This moving part lifts a vacuum sample rod by ±12.5 mm; places run from the centre line and the lower carriages' height. Behind it are four 17 mm wide carriages at x ±32.3, heights 0 and 82.5, each with M2 threads on 12 × 8 mm, a nut block with M3 threads at x ±6, heights −8 and 0, and two springs at x ±17, height 29.5; in front, a bracket brings M3 screws at x ±22, heights 1 and 18.8, and two 3 mm dowels at x ±8, height 9. At the right edge sits a vane for the light barriers; its 2 mm thick foot lies behind, from height 23 to 61.5, on M2 screws at x 38.4, heights 25.5 and 59. A 42 mm wide motor bracket with its underside at height 61 and 3 mm chamfers along its lower side edges reaches 5 mm in front of the carriages' faces, its mounting screws lie behind the slide at x ±16.5, heights 31.5 and 51.5, and a plate lies below at −25.5. Both serve as end stops, 13.5 mm each way, at up to 930 N, while air pressure pulls down with 90 N, 27 mm in front of the carriages. Thirty a year.

The plate ties four carriages together and has to get past the motor. I mill it from aluminium 6061, 82 × 106.5 mm and 4.5 mm thick, enough for M3 threads and sunk M2 heads.

A 43 mm wide cut-out from the top clears the motor bracket. Its floor lies at height 47.5, so it meets the bracket after 13.5 mm. The lower edge at −12 lands on the plate below after the same travel. The slide thus needs no separate stops.

Between the carriages, 5 mm deep skirts stiffen the side edges. Two small pads on the back locate the right-hand carriages; the left ones follow their rail, so nothing is forced.

The upper two 10 mm holes let a key reach the drive's lower screws once the slide is moved down 6 mm. Bosses behind give the springs' pins their depth. In front, a pad raised 0.3 mm leaves one clean face for the bracket.

CAD program (build123d, mm):

```python
"""Slide. x runs to the right, y to the back, z up. The finished part's origin lies on the centre line, at the front of the raised pad
and at the lower edge, which is height -12 in the brief. The constants count heights from 35.5 below the lower carriages' height,
and depths from the sample rod's axis."""

from typing import NamedTuple
from build123d import *

FORTH = (0, -1, 0)
BACK = (0, 1, 0)
SIDES = (-1, 1)
PITCH = {2: 0.4, 2.5: 0.45, 3: 0.5, 4: 0.7}
CLEARANCE = {2: 2.4, 2.5: 2.9, 3: 3.4, 4: 4.5}  # ISO 273 medium
COUNTERBORE = {2: 4.4, 2.5: 5, 3: 6, 4: 7.6}
SUNK_HEAD = 2.24  # ISO 10642 head, in thread diameters
DOWEL_D = 3
SLIP = 0.03
SLOT_PLAY = 0.5  # the second dowel of a pair stands in a slot, which takes the error of their pitch
DATUM_PAD = (1.8, 3.5)
DATUM_PAD_H = 1.5
R_MID = 3.2
BRACKET_SCREW_X = 16.5
RAIL_X = 32.3
CARRIAGE_W = 17
CARRIAGE_STEEL = 14.5
CARRIAGE_HOLES = (12, 8)
CARRIAGE_Z = (35.5, 118)
CHANNEL_HALF = 21.5
SLIDE_Y, SLIDE_LOW, SLIDE_H, SLIDE_HALF, SLIDE_T, SLIDE_CHAMFER = 22.5, 23.5, 106.5, 41, 4.5, 1.5
CUTOUT_Z, PAD_HALF, PAD_H = 83, 38, 0.3
SKIRT_X, SKIRT_Z, SKIRT_T, BOSS_D = 36.3, (48.5, 105), 9.5, 8
ACCESS_D, ACCESS_Z, PEEP_D, PEEP_X, PEEP_Z = 10, (31.5, 73), 7, 15.5, 58
SPARE_Z = 71
HOLDER_SCREW_X, HOLDER_SCREW_Z = 6, (27.5, 35.5)
VANE_SCREW_X, VANE_SCREW_Z = 38.4, (61, 94.5)
VANE_FOOT_T, VANE_EAR, VANE_PLAY = 2, 2.5, 0.2  # the foot lies behind the slide
SPRING_SPAN = 50.5
LIFT_SPRING_X = 17
LIFT_SPRING_Z = 14.5
ANCHOR_IN = 6.5
SHELF_LOW = 39.5
SHELF_T = 10
EAR_SCREW_X, EAR_SCREW_Z = 22, (36.5, 54.3)
SHELF_DOWEL_X = 8
SLIDE_AT = (0, SLIDE_Y, SLIDE_LOW)


class Holes(NamedTuple):
    """A pattern of like holes: their mouths, the way they are drilled, and their sizes."""
    name: str
    mouths: list
    way: tuple
    d: float
    depth: float
    through: bool = False
    thread: float = 0
    thread_depth: float = 0
    reamed: bool = False
    bore_d: float = 0
    bore_depth: float = 0
    sink_d: float = 0
    slotted: bool = False  # the second hole of a pair is lengthened toward the first


def local(origin, *points):
    return [tuple(round(v - o, 3) for v, o in zip(point, origin)) for point in points]


def table(origin, *patterns):
    """The hole table of a piece, moved to its own origin."""
    return {h.name: h._replace(mouths=local(origin, *h.mouths)) for h in patterns}


def tapped(name, mouths, way, m, depth, through=False):
    core_depth = depth if through else round(depth + 1.5 * PITCH[m] + 0.1, 1)
    return Holes(name, mouths, way, m - PITCH[m], core_depth, through, m, depth)


def counterbored(name, mouths, way, m, depth, bore_depth):
    return Holes(name, mouths, way, CLEARANCE[m], depth, True, bore_d=COUNTERBORE[m], bore_depth=bore_depth)


def countersunk(name, mouths, way, m, depth):
    return Holes(name, mouths, way, CLEARANCE[m], depth, True, sink_d=round(SUNK_HEAD * m, 2))


def hole_and_slot(name, mouths, way, pin_d, depth, through=False):
    """What a pair of dowels slides into."""
    return Holes(name, mouths, way, pin_d + SLIP, depth, through, reamed=True, slotted=True)


def facing(point, way):
    """The place at a point whose -z runs the given way."""
    return Plane(origin=point, z_dir=-Vector(way)).location


def drill(holes):
    """Cuts a hole table into the part that is being built."""
    top = (Align.CENTER, Align.CENTER, Align.MAX)
    for h in holes.values():
        with Locations(*[facing(mouth, h.way) for mouth in h.mouths]):
            for d, depth in ((h.d, h.depth), (h.thread, h.thread_depth), (h.bore_d, h.bore_depth)):
                if d:
                    Cylinder(d / 2, depth, align=top, mode=Mode.SUBTRACT)
            if h.sink_d:
                Cone(h.d / 2, h.sink_d / 2, (h.sink_d - h.d) / 2, align=top, mode=Mode.SUBTRACT)
        if h.slotted:
            first, second = map(Vector, h.mouths)
            with BuildSketch(Plane(origin=second, x_dir=second - first, z_dir=h.way)) as slot:
                SlotCenterToCenter(2 * SLOT_PLAY, h.d)
            extrude(slot.sketch, amount=h.depth, mode=Mode.SUBTRACT)


def outline(*corners, origin=(0, 0), mode=Mode.ADD):
    """Adds a polygon to the open sketch; a corner (u, v, r) is rounded."""
    spots = [Vector(c[0] - origin[0], c[1] - origin[1]) for c in corners]
    face = Face(Wire.make_polygon(spots))
    for corner, spot in zip(corners, spots):
        if len(corner) == 3:
            face = face.fillet_2d(corner[2], [face.vertices().sort_by_distance(spot)[0]])
    add(face, mode=mode)


def both_sides(*corners):
    """The corners of a right half, followed by those of the left half."""
    return [*corners, *[(-c[0], *c[1:]) for c in reversed(corners)]]


def block(origin, x, y, z, mode=Mode.ADD):
    with Locations(*local(origin, (min(x), min(y), min(z)))):
        Box(max(x) - min(x), max(y) - min(y), max(z) - min(z), align=Align.MIN, mode=mode)


def upright(y):
    """The sketch plane (x, z) at y; it extrudes toward the front."""
    return Plane.XZ.offset(-y)


def flat_xz(origin):
    return origin[0], origin[2]


def carriage_holes(across, z):
    return [(across + a * CARRIAGE_HOLES[0] / 2, z + b * CARRIAGE_HOLES[1] / 2) for a in SIDES for b in SIDES]


EAR_SCREWS = [(s * EAR_SCREW_X, z) for z in EAR_SCREW_Z for s in SIDES]
HOLDER_SCREWS = [(s * HOLDER_SCREW_X, z) for z in HOLDER_SCREW_Z for s in SIDES]
SLIDE_BACK, VANE_SEAT_Y = SLIDE_Y + SLIDE_T, SLIDE_Y + SKIRT_T - VANE_FOOT_T
VANE_FOOT_Z = (VANE_SCREW_Z[0] - VANE_EAR, VANE_SCREW_Z[1] + VANE_EAR)
SLIDE_HOLES = table(
    SLIDE_AT,
    Holes("access holes", [(s * BRACKET_SCREW_X, SLIDE_Y + SKIRT_T, z) for s in SIDES for z in ACCESS_Z], FORTH, ACCESS_D, SKIRT_T, True),
    Holes("peep holes", [(s * PEEP_X, SLIDE_Y + SKIRT_T, PEEP_Z) for s in SIDES], FORTH, PEEP_D, SKIRT_T, True),
    Holes("anchors", [(s * LIFT_SPRING_X, SLIDE_Y + SKIRT_T, LIFT_SPRING_Z + SPRING_SPAN) for s in SIDES], FORTH, DOWEL_D, ANCHOR_IN),
    counterbored("carriage screws", [(x, SLIDE_Y, z) for s in SIDES for at in CARRIAGE_Z for x, z in carriage_holes(s * RAIL_X, at)], BACK, 2, SLIDE_T, 2.5),
    countersunk("holder screws", [(x, SLIDE_Y, z) for x, z in HOLDER_SCREWS], BACK, 3, SLIDE_T),
    tapped("bracket screws", [(x, SLIDE_Y, z) for x, z in EAR_SCREWS], BACK, 3, SLIDE_T, True),
    hole_and_slot("bracket dowels", [(s * SHELF_DOWEL_X, SLIDE_Y, SHELF_LOW + SHELF_T / 2) for s in SIDES], BACK, DOWEL_D, SLIDE_T, True),
    tapped("spare holes, upper", [(s * RAIL_X, SLIDE_Y, CARRIAGE_Z[1]) for s in SIDES], BACK, 4, SLIDE_T, True),
    tapped("spare holes, lower", [(s * RAIL_X, SLIDE_Y, SPARE_Z) for s in SIDES], BACK, 3, SLIDE_T, True),
    tapped("vane screws", [(VANE_SCREW_X, VANE_SEAT_Y, z) for z in VANE_SCREW_Z], FORTH, 2, VANE_SEAT_Y - SLIDE_Y, True),
)

top, shift = SLIDE_LOW + SLIDE_H, flat_xz(SLIDE_AT)
with BuildPart() as slide:
    with BuildSketch(upright(SLIDE_T)):
        outline(*both_sides((SLIDE_HALF, SLIDE_LOW), (SLIDE_HALF, top), (CHANNEL_HALF, top), (CHANNEL_HALF, CUTOUT_Z, R_MID)), origin=shift)
    extrude(amount=SLIDE_T - PAD_H)
    chamfer(slide.edges().filter_by(Axis.Z).filter_by(lambda e: e.length > SLIDE_H - 1).group_by(Axis.Y)[0], SLIDE_CHAMFER)
    block(SLIDE_AT, (-PAD_HALF, PAD_HALF), (SLIDE_Y, SLIDE_Y + PAD_H), (SLIDE_LOW, CUTOUT_Z))
    for s in SIDES:
        block(SLIDE_AT, (s * SKIRT_X, s * SLIDE_HALF), (SLIDE_BACK, SLIDE_Y + SKIRT_T), SKIRT_Z)
    block(SLIDE_AT, (SKIRT_X, SLIDE_HALF), (VANE_SEAT_Y, SLIDE_Y + SKIRT_T), (VANE_FOOT_Z[0] - VANE_PLAY, VANE_FOOT_Z[1] + VANE_PLAY), Mode.SUBTRACT)
    with BuildSketch(upright(SKIRT_T)):
        with Locations(*[(x, z) for x, _, z in SLIDE_HOLES["anchors"].mouths]):
            Circle(BOSS_D / 2)
    extrude(amount=SKIRT_T - SLIDE_T)
    for s, z in zip(SIDES, CARRIAGE_Z):  # reference pads for the right rail's carriages
        side, end = RAIL_X - CARRIAGE_W / 2, z + s * CARRIAGE_STEEL / 2
        block(SLIDE_AT, (side - DATUM_PAD[0], side), (SLIDE_BACK, SLIDE_BACK + DATUM_PAD_H), (end - s * DATUM_PAD[1], end))
    drill(SLIDE_HOLES)

result = slide.part
```
